A hollow shaft takes the roll motion through a robot's forearm. Positions run forward from the front face of the rear bearing, in mm.

- Gear wheel, bore 50, from −50 to −16, keyed.
- Ball bearings 50 × 80 × 16, from −16 to 0 and from 565 to 581.
- Shaft seals for 58 mm, from 4 to 12 and from 553 to 561. Grease lies outside them; the middle stays dry.
- A reducer's input gear, bore 50, from 593 on. It is keyed and slides on blind from the front.
- A 34 mm tube turns inside at its own speed. Its rear bearing, 42 across and 7 wide, sits in this shaft from −56 to −49.
- Other turning parts begin at −58 and 647.
- Peak torque 48 N m, at up to 1,620 rpm.
- 1,000 a year.

The tube inside sets the size, not the torque. I start from precision tube in C45, 60 by 37 mm, which leaves 1.5 mm round the 34 mm tube. At 48 N m the turned 50 mm ends see only about 3 MPa in shear.

The keys matter more. A low key, 14 wide, is sunk 4 mm and leaves 2.5 mm of wall beneath it. Its flank bears 48,000 / 25 / (2 × 14) = 69 MPa.

Both ends are turned to 50 mm, with shoulders for the bearings. Next to each shoulder the seal's track of 58 mm rises from 55 over 4 mm, so the lip isn't cut on fitting. The tracks are induction hardened and ground together with the journals.

From 582 forward the shaft is ground to 49.98 and ends in a 2 mm chamfer, so the unseen input gear slides on. Circlips behind the wheel and ahead of the front bearing hold both.

CAD program (build123d, mm):

```python
"""Roll shaft, along Z, which points forward. The brief's zero, the front face of the rear bearing, is at z = 273."""

from collections import namedtuple
from functools import cache
from build123d import *

CIRCLIP = {12: (11.5, 1, 1.1), 17: (16.2, 1, 1.1), 30: (28.6, 1.5, 1.6), 40: (37.5, 1.75, 1.85), 45: (42.5, 1.75, 1.85), 50: (47, 2, 2.15)}  # DIN 471: groove diameter, thickness, groove width
Key = namedtuple("Key", "wide high long sunk")  # DIN 6885 A
WIDE_KEY = Key(14, 6, 28, 4)
BEARINGS = {6010: (50, 80, 16), 6911: (55, 80, 13), 6909: (45, 68, 12), 6806: (30, 42, 7), 6203: (17, 40, 12), 6003: (17, 35, 10), 6803: (17, 26, 5), 6201: (12, 32, 10)}
JOURNAL = {bore: bore + 0.01 for bore, _, _ in BEARINGS.values()} | {12: 11.99, 55: 54.98}  # k6; g6
RING_SEAT = {number: d + 0.01 for number, (_, d, _) in BEARINGS.items()} | {6201: 31.99, 6911: 79.98}  # H7; M7
ROLL_SEAL_BORE = 58
SEAL_WIDE = 8
SEAL_LEAD = 4
END_FLOAT = 0.5  # beside the sliding ring of each long shaft's free bearings, for length tolerance and heat
ROLL_TUBE = (217, 273, 838, 915)
BEND_TUBE = (177, 224, 918, 964)
ROLL_TUBE_STOCK = (60, 37)
ROLL_WHEEL_X = 223


def outline(corners):
    """A polygon; a third number rounds that corner."""
    clockwise = sum(a[0] * b[1] - a[1] * b[0] for a, b in zip(corners, [*corners[1:], corners[0]])) < 0
    with BuildSketch() as sketch:
        Polygon(*[c[:2] for c in (corners[::-1] if clockwise else corners)], align=None)
        for x, y, radius in (c for c in corners if len(c) > 2):
            fillet(sketch.vertices().sort_by_distance((x, y, 0))[0], radius)
    return sketch.sketch


def turned(profile, at=Plane.XY):
    """A profile of (radius, z) revolved about the plane's normal."""
    section = Plane.XZ * outline(profile)
    with BuildPart() as part:
        revolve(section, Axis.Z)
    return part.part.moved(at.location)


def disc(d, z0, z1, at=Plane.XY, bore=0):
    return turned([(bore / 2, z0), (d / 2, z0), (d / 2, z1), (bore / 2, z1)], at)


def cut(*shapes):
    add(list(shapes), mode=Mode.SUBTRACT)


ROLL_FLOOR = ROLL_TUBE[2] + BEARINGS[6010][2]
Turned = namedtuple("Turned", "outer inner grooves keys recesses", defaults=((), (), (), ()))
EDGE = 0.5


def stepped(*steps, start=0, hollow=False):
    """A profile from (diameter, upper end) steps, with both ends chamfered."""
    out, z = (1 if hollow else -1) * 2 * EDGE, start
    points = []
    for d, end in steps:
        points += [(d, z), (d, end)]
        z = end
    (d0, z0), (d1, z1) = points[0], points[-1]
    return ((d0 + out, z0), (d0, z0 + EDGE), *points[1:-1], (d1, z1 - EDGE), (d1 + out, z1))


def bored(*steps, start=0):
    return stepped(*steps, start=start, hollow=True)


def clip_groove(d, face, side):
    """The groove of a circlip that lies against a hub's face, above it (1) or below it (-1)."""
    groove, _, wide = CIRCLIP[d]
    return (groove, face if side > 0 else face - wide, wide)


def key_shape(key, d, middle, high=None):
    with BuildPart() as part:
        with BuildSketch(Plane.YZ.offset(d / 2 - key.sunk)):
            with Locations((0, middle)):
                SlotOverall(key.long, key.wide, rotation=90)
        extrude(amount=high or key.high)
    return part.part


@cache
def turned_piece(shape):
    back = shape.inner[::-1] or ((0, shape.outer[-1][1]), (0, shape.outer[0][1]))
    with BuildPart() as part:
        add(turned([(d / 2, z) for d, z in (*shape.outer, *back)]))
        for d, z, wide in shape.grooves:
            cut(disc(d + 20, z, z + wide, bore=d))
        for d, z, wide in shape.recesses:
            cut(disc(d, z, z + wide))
        for key in shape.keys:
            cut(key_shape(*key))
    return part.part


def seal_land(shoulder, side):
    """From a bearing's shoulder inward: the lead-in of 20 degrees for the seal's lip, its track, the step to the tube."""
    track = [(JOURNAL[50], 0), (ROLL_SEAL_BORE - 3, 0), (ROLL_SEAL_BORE, SEAL_LEAD), (ROLL_SEAL_BORE, 2 * SEAL_WIDE), (ROLL_TUBE_STOCK[0], 2 * SEAL_WIDE)]
    return [(d, shoulder + side * z) for d, z in track][::side]


ROLL_ENDS = stepped((JOURNAL[50], ROLL_TUBE[3]), start=ROLL_TUBE[0])
ROLL_PLUG_D, ROLL_PLUG_LEAD, ROLL_PLUG_X = 49.98, 2, ROLL_FLOOR + 1  # g6 from the circlip's groove on: the keyed input gear of the roll reducer slides on it
ROLL_PLUG = ((JOURNAL[50], ROLL_PLUG_X), (ROLL_PLUG_D, ROLL_PLUG_X), (ROLL_PLUG_D, ROLL_TUBE[3] - ROLL_PLUG_LEAD), (ROLL_PLUG_D - 2 * ROLL_PLUG_LEAD, ROLL_TUBE[3]))
ROLL_SHAFT = Turned((*ROLL_ENDS[:2], *seal_land(ROLL_TUBE[1], 1), *seal_land(ROLL_TUBE[2], -1), *ROLL_PLUG),
                    bored((RING_SEAT[6806], BEND_TUBE[1] + END_FLOAT), (ROLL_TUBE_STOCK[1], ROLL_TUBE[3]), start=ROLL_TUBE[0]),
                    (clip_groove(50, ROLL_WHEEL_X, -1), clip_groove(50, ROLL_FLOOR, 1)), ((WIDE_KEY, 50, ROLL_WHEEL_X + 17), (WIDE_KEY, 50, ROLL_TUBE[3] - 22)))

result = turned_piece(ROLL_SHAFT)
```
